Old wax from a tissue processor drains into a tray, sets, and is carried to the bin. The tray must take one whole bath, 5.6 L, without slopping when it is pulled out by hand.

It slides in a steel guide. Datum: a point on the guide's floor, x forward. The guide's rear wall is at x = −145.1 and its sides are at y = ±128.5. A flap closes the front at x = 149.5. The floor has an opening of 244 × 176 mm, centred at x = 3, through which the baths below are filled when the tray is out. Three hoses end 102.5 mm above the floor, at (−79, −16), (115, −36) and (76, −75); all must drip inside. The largest is 18 mm across.

The wax arrives at about 62 °C with traces of xylene and alcohol. Full, it weighs about 5 kg. The set block should come out without tools. We need 500 a year and want a cheap tool.

At 500 a year, a wide shallow tray is cheapest thermoformed: one raised tool and a trim. Polypropylene stands the warm wax, and wax comes away from it easily. The walls lean 3°, so both the tray and the set block release.

It is 292 × 254 mm over its rims and 101 mm high, which just passes under the hoses. Filled to 10 mm below the rim it holds about 5.6 L.

The rear rim is trimmed to 2 mm, where those at the sides are 4 mm wide, because the tray gets longer once warm. There are 294.6 mm between the guide's rear wall and the flap, and polypropylene grows by about 0.15 mm per metre and kelvin: 1.8 mm over this length from 20 to 60 °C. With 4 mm at the rear too, the tray would be 294 mm long and push the flap about 1.2 mm open. At 292 mm it still has about 0.8 mm free when warm.

The floor has a step, 6 mm deep. This foot is about 213 mm wide and so rests on the guide's floor on both sides of the 176 mm opening.

To pull it, there is a lip in front, turned down by 12 mm. Behind the lip the wall steps back 12 mm over a width of 80 mm, which gives the fingers about 17 mm of room. The recess stays just clear of the front hose, so that one still drips inside.

The model, in CadQuery:

```python
"""Waste tray."""

import math
import cadquery as cq

WASTE = (290, 254, 101)
WASTE_WALL = 1.5
WASTE_RIM, WASTE_STEP, GRIP, GRIP_WELL = 4, (16, 6), (4, 12), (80, 12)  # the lip in front, and the room behind it for the fingers
REAR_RIM = 2  # narrower than the side rims, so that the warm tray has room to grow behind the flap


def drafted(plan, bottom, top, inset, taper):
    """A body that narrows downwards from the plan, which is first drawn in by the inset."""
    outline = plan.reset().faces().val().outerWire()

    def ring(d, z):
        wire = outline.offset2D(-d, "intersection")[0] if d else outline
        return wire.translate(cq.Vector(0, 0, z))

    narrowing = (top - bottom) * math.tan(math.radians(taper))
    return cq.Workplane(obj=cq.Solid.makeLoft([ring(inset + narrowing, bottom), ring(inset, top)], True))


def waste_form(inset):
    """The stepped body of the waste tray, without its rim."""
    x, y, (step_in, step_h) = WASTE[0] / 2 - WASTE_RIM, WASTE[1] / 2 - WASTE_RIM, WASTE_STEP
    well, depth = GRIP_WELL[0] / 2, GRIP_WELL[1]
    corners = [
        (-x, -y),
        (x, -y),
        (x, -well - depth),
        (x - depth, -well),
        (x - depth, well),
        (x, well + depth),
        (x, y),
        (-x, y),
        (-x, -y),
    ]
    mouth = (
        cq.Sketch()
        .polygon(corners)
        .vertices("<Y or >Y")
        .fillet(20)
        .reset()
        .vertices(cq.selectors.BoxSelector((0, -GRIP_WELL[0], -1), (2 * x, GRIP_WELL[0], 1)))
        .fillet(12)
    )
    x0, x1 = step_in - x, x - step_in - depth
    floor = (
        cq.Sketch()
        .push([((x0 + x1) / 2, 0)])
        .rect(x1 - x0, 2 * (y - step_in))
        .reset()
        .vertices()
        .fillet(16)
    )
    form = drafted(mouth, step_h + inset, WASTE[2], inset, 3).union(drafted(floor, inset, 2 * step_h, inset, 3))
    edges = [e for f in form.faces("|Z").faces("not >Z").vals() for e in f.outerWire().Edges()]
    return form.newObject(edges).fillet(4 - inset)


def waste_lip(inset):
    """The downturned lip in front of the rim, with a narrow trimmed edge: all that lies in front of its inner or its outer face."""
    edge, high = WASTE[0] / 2 + GRIP[0], GRIP[1] - inset
    x = edge - 2 * WASTE_WALL + inset
    return (
        cq.Workplane("XZ")
        .polyline([
            (x - high * math.tan(math.radians(3)), WASTE[2]),
            (x, WASTE[2] - high),
            (edge, WASTE[2] - high),
            (edge, WASTE[2]),
        ])
        .close()
        .extrude(WASTE[1] / 2, both=True)
    )


rim_rear, rim_front = WASTE_RIM - REAR_RIM - WASTE[0] / 2, WASTE[0] / 2 + GRIP[0]
rim = (
    cq.Workplane("XY", origin=(rim_rear, 0, WASTE[2] - WASTE_WALL))
    .box(rim_front - rim_rear, WASTE[1], WASTE_WALL, centered=(False, True, False))
)

tray = (
    waste_form(0)
    .union(rim)
    .union(waste_lip(0))
    .cut(waste_form(WASTE_WALL))
    .cut(waste_lip(WASTE_WALL))
)

result = tray
```
